At the end of a little finger's mechanism, one link holds the last sensed hinge and carries the fingertip's housing; 200 are needed a year. With the hinge axis as Z at the origin and X toward the fingertip, a bar's hub, 7.4 mm over its shoulders, comes in from behind (200° from X), turns 173° in flanged bearings (7 mm outside, flanges at z = ±5.9) and stops on a flat 3.2 mm ahead of the axis, under an 11.5 mm square sensor cover on z = 5.9 with M1.6 screws at ±(3.9, 3.9). The housing rests from above at y = 1.8, is held by M1.6 screws at x = 12.5, 16.2, 25.5 and 35.5, and has a room 7.6 mm wide that narrows to 6.6 mm at x = 20.7 and ends at 37.8, a coin vibrator of 8 mm diameter is glued below at x = 27.2, and the fingertip at x = 49 takes 10 N.

Hinge and fingertip must not shift against each other, so fork and carrier are one piece of milled 7075-T6.

The fork is a square block in line with X, with cheeks 1.8 mm thick and 8.2 mm apart. Its slot is turned by 20° so that it opens where the bar comes in, and the slot's floor is the stop.

From the block a shank 4.4 mm deep runs forward to x = 8.8. There it thins to a spine 2.4 mm deep, which leaves room below for the vibrator and still gives M1.6 threads one and a half diameters. The worst section is at the first screw: 10 N × 36.5 mm / 5.2 mm³ = 70 MPa, well under the 503 MPa yield.

The spine is 7 mm wide at the rear and steps down to 6 mm at x = 20.4, to follow the housing's room. It ends at x = 37.5. A short shallow groove marks one side of the shank.

The part in CadQuery (millimetres):

```python
"""Tip link. The little finger's last block, with a grooved shank and the spine of its tip module.

The hinge axis is Z at the origin. The slot opens along Y, and the brief's X, toward the fingertip, lies at -110° from X here.
"""

import math
import cadquery as cq

INNER = 3.5  # half the width of the shank, and of the spine's rear
GAP = 4.1  # half the room between two cheeks
OUTER = 5.9  # outer face of a fork's cheek
BLEND = 2.1  # inside corners, for a 4 mm cutter
BLOCK, BLOCK_R = 11.5, 1.5
FLOOR = 3.2  # from a sensed pivot to the floor of its fork
SLOT_BACK = 9.4
COVER_SCREW, COVER_TAPPED = 3.9, (2.6, 3.2)
LEAD_IN = 0.3
BEARING_D = 7
BEARING_BOND = 0.03
M16 = 1.6
TIP_SKEW = 70
LITTLE_TIP = (22, 1)  # from the last block to the tip module
TAB_SCREWS = (-9.5, -5.8)
NECK_END, NECK_DEEP, NECK_GROOVE = -13.2, 4.4, (1.6, 0.8, (-15, -14))  # of the last block's shank
TIP_TOP = 3.5
TIP_HOLES = (3.5, 13.5)
SPINE_TOP, SPINE_LOW, SPINE_END, SPINE_HALF, SPINE_NECK = 0.8, -1.6, 15.5, 3.0, -1.6
TAP_DRILL = 1.25


# The shank and spine, in the frame of the tip module
start = FLOOR - LITTLE_TIP[0]
neck_low = SPINE_TOP - NECK_DEEP
block_face = BLOCK / 2 - LITTLE_TIP[0]

# The cutter touches the neck's lower corner before it reaches the neck's end face
step_x = NECK_END + math.sqrt(BLEND**2 - (BLEND - (SPINE_LOW - neck_low)) ** 2)

# Under the neck, the cutter runs out on the block's rounded corner
corner_x = block_face - BLOCK_R
corner_y = BLOCK_R - BLOCK / 2 - LITTLE_TIP[1]
reach = BLOCK_R + BLEND
drop = neck_low - BLEND - corner_y
run = math.sqrt(reach**2 - drop**2)
touch = (corner_x + run * BLOCK_R / reach, corner_y + drop * BLOCK_R / reach)

mid = BLEND * (1 - math.sqrt(0.5))
shank = (
    cq.Workplane("XY")
    .moveTo(SPINE_END, SPINE_TOP)
    .lineTo(SPINE_END, SPINE_LOW)
    .lineTo(step_x, SPINE_LOW)
    .tangentArcPoint((NECK_END, neck_low), relative=False)
    .lineTo(corner_x + run, neck_low)
    .tangentArcPoint(touch, relative=False)
    .lineTo(start, touch[1])
    .lineTo(start, SPINE_TOP + BLEND)
    .lineTo(block_face, SPINE_TOP + BLEND)
    .threePointArc((block_face + mid, SPINE_TOP + mid), (block_face + BLEND, SPINE_TOP))
    .close()
    .extrude(INNER, both=True)
)

spine_holes = (
    cq.Workplane("XZ", origin=(0, SPINE_TOP, 0))
    .pushPoints([(x, 0) for x in (*TIP_HOLES, *TAB_SCREWS)])
    .circle(M16 / 2)
    .extrude(SPINE_TOP - SPINE_LOW)
)
shank = shank.cut(spine_holes)

# A step at each side leaves the housing's walls thick enough for their screws
for z in (SPINE_HALF, -OUTER):
    step = cq.Workplane("XY", origin=(SPINE_NECK, SPINE_LOW - 1, z)).box(
        SPINE_END - SPINE_NECK, TIP_TOP - SPINE_LOW + 1, OUTER - SPINE_HALF, centered=False
    )
    shank = shank.cut(step)

groove_width, groove_deep, (groove_start, groove_end) = NECK_GROOVE
neck_groove = (
    cq.Workplane("XY", origin=((groove_start + groove_end) / 2, SPINE_TOP - NECK_DEEP / 2, INNER))
    .slot2D(groove_end - groove_start + groove_width, groove_width)
    .extrude(-groove_deep)
)
shank = shank.cut(neck_groove)

# The square block on its shank, with the tapped holes of the cover
link = (
    cq.Workplane("XY")
    .box(BLOCK, BLOCK, 2 * OUTER)
    .edges("|Z")
    .fillet(BLOCK_R)
    .union(shank.translate((*LITTLE_TIP, 0)))
)
for d, deep in zip((M16, TAP_DRILL), COVER_TAPPED):
    screws = (
        cq.Workplane("XY", origin=(0, 0, OUTER))
        .pushPoints([(s * COVER_SCREW, s * COVER_SCREW) for s in (1, -1)])
        .circle(d / 2)
        .extrude(-deep)
    )
    link = link.cut(screws)
link = link.rotate((0, 0, 0), (0, 0, 1), TIP_SKEW - 180)

# The room between two cheeks, milled along Y
block_slot = cq.Workplane("XY", origin=(0, -FLOOR, 0)).box(
    2 * SLOT_BACK, BLOCK + FLOOR, 2 * GAP, centered=(True, False, True)
)

# Two bearing seats in line, with a lead-in at both mouths
r = (BEARING_D + BEARING_BOND) / 2
seats = (
    cq.Workplane("XZ")
    .polyline(
        [
            (0, -OUTER),
            (r + LEAD_IN, -OUTER),
            (r, LEAD_IN - OUTER),
            (r, OUTER - LEAD_IN),
            (r + LEAD_IN, OUTER),
            (0, OUTER),
        ]
    )
    .close()
    .revolve(360, (0, 0, 0), (0, 1, 0))
)

result = link.cut(block_slot).cut(seats)
```
